A switch box on a valve actuator needs a shaft that turns 90 degrees with the actuator and works two switch cams and an indicator. Heights count from the box's underside. The actuator's slot, 4 mm wide and 4 mm deep, has its floor at -18. A bronze bush of 10 mm bore reaches from 0 to 20; the cover's 10.1 mm bore runs from 41 to 49, and water must pass neither. Two cams, 3 mm thick, sit at 21.2 to 24.2 and 32.4 to 35.4, pushed apart by a spring between them with about 6 N. They have splined bores (45 teeth, module 0.3) and must come free to be reset when pushed 2.5 mm towards each other. The indicator's 10.3 x 6.3 mm slot starts at 54, its long side in line with the actuator's slot. 6,000 shafts a year.

Torque is small; water and long wear in bronze decide the material. I turn 303 stainless bar, hob the splines and mill the flats.

The shaft is 9.95 mm thick in its bores and 82.7 mm long. Its 3.94 mm tang stops 0.3 mm above the slot's floor, so the actuator can't lift it. Two O-ring grooves, 7.6 mm at the root, lie at 10 mm in the bush and at 45 mm in the cover.

Each spline is only 2 mm long, with a neck 10 mm thick between the two. A cam pushed 2.5 mm inward leaves its teeth and turns freely. Clip grooves outside the cams take the spring's force. The lower of these clips and another below the bush also hold the shaft with 0.2 mm of end play.

At the top, flats 6 mm apart lie parallel to the tang and turn the indicator. The coned tip guides its slot when the cover goes on.

The model, in CadQuery:

```python
"""Box shaft."""

from math import acos, cos, degrees, pi, radians, sin, tan
import cadquery as cq


def polar(r, angle):
    return r * cos(radians(angle)), r * sin(radians(angle))


PRESSURE_ANGLE = 20
DRIVE_PLAY = 0.06
TOP = 46
PINION_TOP = TOP + 20
DRIVE_D = 16
SLOT = 4
BRIDGE_H = 34
SHAFT_D, SHAFT_FOOT, SHAFT_TOP, TANG_L, INDICATOR_Z, INDICATOR_FLATS = 10, PINION_TOP - TOP - BRIDGE_H - SLOT + 0.3, 65, 6, 54, 6
SHAFT_R = SHAFT_D / 2 - 0.025
SPLINE = (0.3, 45, 0.04)  # module, teeth, backlash
SPLINE_L = 2
CAMS_FROM = 21.2
CAMS_TO = 35.4
SHAFT = [(SHAFT_R - 3, SHAFT_TOP), (SHAFT_R, SHAFT_TOP - 4), (SHAFT_R, CAMS_TO - 0.5), (SHAFT_D / 2, CAMS_TO - 0.5),
         (SHAFT_D / 2, CAMS_FROM + 0.5), (SHAFT_R, CAMS_FROM + 0.5), (SHAFT_R, SHAFT_FOOT + 1), (SHAFT_R - 0.5, SHAFT_FOOT)]
SPLINES = [SHAFT[4][1], SHAFT[3][1] - SPLINE_L]
SHAFT_SEALS = [(7.6, z, 2) for z in (45, 10)]  # root diameter, middle, width
SHAFT_CLIPS = [(9, z, 1.15) for z in (CAMS_TO + 0.55, CAMS_FROM - 0.55, -0.65)]  # DIN 6799


def level(z):
    return cq.Workplane("XY", origin=(0, 0, z))


def flats(width, depth, z0, z1):
    """The waste around a rectangle of a shaft between two heights."""
    return level(z0).circle(2 * max(width, depth)).rect(width, depth).extrude(z1 - z0)


def involute(gear, z):
    """The outline of a spline at a height, with a tooth on +X."""
    module, teeth, backlash = gear
    pitch_r, alpha = module * teeth / 2, radians(PRESSURE_ANGLE)
    base, root, tip = pitch_r * cos(alpha), pitch_r - 1.25 * module, pitch_r + module
    half = (module * pi / 2 - backlash) / (2 * pitch_r) + tan(alpha) - alpha
    radii = [root + (tip - root) * k / 4 for k in range(5)]
    flank = [(r, degrees(half - tan(acos(base / r)) + acos(base / r))) for r in radii]
    foot, crest, step = flank[0][1], flank[-1][1], 360 / teeth
    shape = level(z).moveTo(*polar(root, -foot))
    for at in (k * step for k in range(teeth)):
        shape = (
            shape.spline([polar(r, at - a) for r, a in flank[1:]], includeCurrent=True)
            .threePointArc(polar(tip, at), polar(tip, at + crest))
            .spline([polar(r, at + a) for r, a in flank[-2::-1]], includeCurrent=True)
            .threePointArc(polar(root, at + step / 2), polar(root, at + step - foot))
        )
    return shape.close()


part = (
    cq.Workplane("XZ")
    .polyline([(0, SHAFT_TOP), *SHAFT, (0, SHAFT_FOOT)])
    .close()
    .revolve(360, (0, 0, 0), (0, 1, 0))
)
for d, z, width in SHAFT_SEALS + SHAFT_CLIPS:
    part = part.cut(level(z - width / 2).circle(d).circle(d / 2).extrude(width))
for z in SPLINES:
    part = part.union(involute(SPLINE, z).extrude(SPLINE_L))
part = part.cut(flats(DRIVE_D, SLOT - DRIVE_PLAY, SHAFT_FOOT, SHAFT_FOOT + TANG_L))  # VDI/VDE 3845 tang
part = part.cut(flats(DRIVE_D, INDICATOR_FLATS, INDICATOR_Z, SHAFT_TOP))

result = part
```
